A drone's battery is dropped in from above by hand. This part leads it onto its plug and carries it.

Datum: battery's centre line at the deck's top; x aft, z up.

- Battery: 130 × 212 mm under a 138 × 220 mm flange, which must rest at z = 9 and has a 1.25 mm radius under it. Its walls taper 0.6° a side downward, and its lowest 12 mm at 33°, to a flat underside that ends at x = ±52. A channel in its back is 72 mm wide and reaches in to x = 47.
- Plug: x = 49 to 73, y = ±30, top at z = -9, contacts at x = 54 to 60 and up to z = 3. A battery put in backwards must not touch the contacts.
- Deck: 2 mm thick, opening 138.5 × 220.5 mm. M4 fixings at x = -88 and 110, y = ±60.
- Cover round the battery: inner walls at y = ±113 and x = 72; its back wall is cut away over this part.
- Load: 11 kg at up to 31.5 m/s², plus side knocks.
- Wet, dusty.
- 1,000 a year.

Side loads must end in this part, not in the contacts, so it is a deep sleeve. It reaches from z = 9 down to z = -59 and has the battery's own 0.6° taper. The play is 0.5 mm a side when the battery is home and more on the way in, so it slides freely.

The battery's flange sits on the sleeve's top edge. A 3 mm flange spreads the load of 11 × 31.5 = 350 N over the deck and takes four screws. A 0.8 mm chamfer inside the top clears the radius under the battery's flange.

Two ribs at y = ±33.7, 3.6 mm wide at the foot and 2.5 mm at the top, run in the battery's channel with 1.1 mm to spare. A battery turned round has no channel there and, if centred, lands on them at z = 6.5, above the contacts' tips at z = 3. Its flat underside laps them by only 2 mm, though: held forward, its tapered foot slips down in front of them to about z = 2.5. The ribs' front edges at x = 50 then keep it 4 mm short of the contacts.

Glass-filled nylon is stiff and wears well with 2.5 mm walls. Moulding forms sleeve, flange, ribs and the plug's gap in one piece.

The model, in CadQuery:

```python
"""Battery guide. Two ribs run in the battery's channel: a battery that is turned round lands on them, not on the contacts.
Drawn in the drone's own axes: the brief's datum lies at x = 172, z = 579."""

import math
import cadquery as cq

FRAME_X = 260
RAIL_W = 30
RAIL_H = 60
RAIL_Z = 547
RAIL_TOP = RAIL_Z + RAIL_H / 2
MEMBER_X = (-157, 84)
DECK_T = 2
DECK_TOP = RAIL_TOP + DECK_T
WALL = 2.5                                   # of mouldings and die castings
ROOT_R, SHUT_OFF = WALL / 2, 5               # in the inside corners of mouldings; the lean at which a mould's halves shut in a gap
BATTERY_X = 172
BATTERY_FLANGE = 588
BATTERY_BAND = (138, 220)
BATTERY_BODY = (130, 212)
BATTERY_DRAFT = 0.6
CHANNEL_DEEP = 18
GUIDE_LOW, GUIDE_PLAY, GUIDE_SCREW_X, GUIDE_SCREW_Y, KEY_RIB_Y = 520, 0.5, (MEMBER_X[1], 282), 60, 33.7
PLUG_TOP = 570
BOTH = (-1, 1)
CLEAR = {2.5: 2.9, 3: 3.4, 4: 4.5, 5: 5.5, 6: 6.6, 8: 9}


def tan(degrees):
    return math.tan(math.radians(degrees))


def oblong(length, width, radius=0):
    outline = cq.Sketch().rect(length, width)
    return outline.vertices().fillet(radius).reset() if radius else outline


def prism(outline, low, high, draft=0, x=0, y=0):
    """An outline drawn from one height to another, leaning in by draft on the way."""
    return cq.Workplane("XY", origin=(x, y, low)).placeSketch(outline).extrude(high - low, taper=draft)


GUIDE_SCREWS = [(x, s * GUIDE_SCREW_Y) for x in GUIDE_SCREW_X for s in BOTH]
GUIDE_IN = [size + 2 * GUIDE_PLAY for size in BATTERY_BODY]
BAY_HALF = BATTERY_BAND[1] / 2 + 3
BAY_REAR = BATTERY_X + BATTERY_BAND[0] / 2 + 3
PLUG_BACK = FRAME_X - RAIL_W / 2
GUIDE_FLANGE, GUIDE_LEAD = DECK_TOP + 3, 0.8   # the lead-in clears the blend under the battery's flange


def guide_sleeve(grow):
    outline = oblong(GUIDE_IN[0] + 2 * grow, GUIDE_IN[1] + 2 * grow, 1.5 + grow)
    return prism(outline, BATTERY_FLANGE, GUIDE_LOW, BATTERY_DRAFT, BATTERY_X)


def plug_gap():
    """In the guide's back wall. Its front leans between the ribs, so that the mould's halves shut there at an angle."""
    top = PLUG_TOP + 3
    front = cq.Plane(
        origin=(BATTERY_X + GUIDE_IN[0] / 2 - 2, 0, top), xDir=(0, 1, 0), normal=(1, 0, -tan(SHUT_OFF))
    )
    behind = cq.Workplane(front).rect(200, 200).extrude(100)
    return prism(oblong(40, 2 * KEY_RIB_Y - 1.4), GUIDE_LOW - 1, top, 0.5, PLUG_BACK).intersect(behind)


collar = oblong(GUIDE_IN[0] + 2 * WALL + 0.4, GUIDE_IN[1] + 2 * WALL + 0.4, 4.2)
ears = oblong(GUIDE_SCREW_X[1] - GUIDE_SCREW_X[0] + 16, 2 * GUIDE_SCREW_Y + 18, 8)
ledge = oblong(2 * (BAY_REAR - BATTERY_X) - 2, 2 * BAY_HALF - 2, 8)

part = (
    guide_sleeve(WALL)
    .cut(prism(oblong(300, 300), DECK_TOP, BATTERY_FLANGE + 1, x=BATTERY_X))
    .union(prism(collar, DECK_TOP, BATTERY_FLANGE, BATTERY_DRAFT, BATTERY_X))
    .union(prism(ears, DECK_TOP, GUIDE_FLANGE, BATTERY_DRAFT, sum(GUIDE_SCREW_X) / 2))
    .union(prism(ledge, DECK_TOP, GUIDE_FLANGE, BATTERY_DRAFT, BATTERY_X))   # a ledge that bears on the deck all round
)
roots = [edge for face in part.faces("|Z").vals() for root in face.innerWires() for edge in root.Edges()]
part = part.newObject(roots).fillet(ROOT_R)

part = part.cut(guide_sleeve(0))
mouth = part.faces(">Z").val().innerWires()[0].Edges()
part = part.newObject(mouth).chamfer(GUIDE_LEAD)

rib = oblong(CHANNEL_DEEP - 1, 3.6, 1)
rib_x = BATTERY_X + (GUIDE_IN[0] - CHANNEL_DEEP) / 2 + 1.5
for s in BOTH:
    part = part.union(prism(rib, GUIDE_LOW, BATTERY_FLANGE - 2 * ROOT_R, 0.5, rib_x, s * KEY_RIB_Y))

# the upright edges where the ribs meet the back wall
back = BATTERY_X + GUIDE_IN[0] / 2
part = part.edges(
    cq.selectors.BoxSelector((back - 2, -KEY_RIB_Y - 5, GUIDE_LOW + 20), (back + 1, KEY_RIB_Y + 5, PLUG_TOP))
).fillet(ROOT_R)

part = part.cut(plug_gap())
result = (
    part.copyWorkplane(cq.Workplane("XY", origin=(0, 0, GUIDE_FLANGE)))
    .pushPoints(GUIDE_SCREWS)
    .hole(CLEAR[4])
)
```
